When the pumps of our pool cleaner stop, collected dirt must not fall back out through the floor inlets. Please design the non-return valve, 6,000 a year.

It lies in a recess 79.3 long, 118.6 wide and 1.2 deep. Measured from the recess's front edge and its centre line:
- two pegs, 4 across and flush with the recess's rim, stand at 6.3, 35 to each side;
- a flat face closes over the recess from 0 to 12.3;
- beyond that it is open above for 52 mm;
- the inlet spans 18.9 to 73.7, 109 wide, divided into five windows 18.5 wide by narrow bars.

Flow comes from below, 12.5 m³/h per valve, with little suction to spare. Shut, the valve carries up to 270 mm of water. It lives in chlorinated water with sand and hair.

A hinge with a pin would clog with sand and hair, so the valve is its own hinge: a flat silicone sheet, die-cut, that bends where its clamped edge ends.

- **Size:** 78 × 118 fills the recess with a little room and laps the inlet by more than 4 mm all round.
- **Thickness:** 1.5 in a recess of 1.2 is squeezed by 0.3 under the closing face, which holds the front edge without glue. Two 4 mm holes over the pegs stop it from creeping out.
- **Shut:** 270 mm of water is 2.6 kPa. Over an 18.5 window the sheet sags only 1 or 2 mm, taking a modulus of 3 MPa, so the bars carry it.
- **Open:** silicone is only slightly heavier than water, so a weak stream lifts it. At 50° the 66 mm beyond the bend rise 66 × sin 50° = 51 mm, just inside the 52 available.

The corners are rounded by 3.

The model, in build123d:

```python
"""Intake valve. The recess's front edge is at x = 6.7, its centre line at y = 0 and its floor at z = 0."""

from build123d import *

INTAKE_X = (26, 80)
INTAKE_OUT = (32, 140)
FLAP = 1.5
FLAP_X = (INTAKE_X[0] - 19, INTAKE_X[1] + 5)
FLAP_PEGS = [(FLAP_X[0] + 6, y) for y in (-35, 35)]

with BuildPart() as flap:
    with BuildSketch():
        with Locations((sum(FLAP_X) / 2, 0)):
            RectangleRounded(FLAP_X[1] - FLAP_X[0], INTAKE_OUT[1] - INTAKE_OUT[0] + 10, 3)
        with Locations(*FLAP_PEGS):
            Circle(2, mode=Mode.SUBTRACT)
    extrude(amount=FLAP)

result = flap.part
```
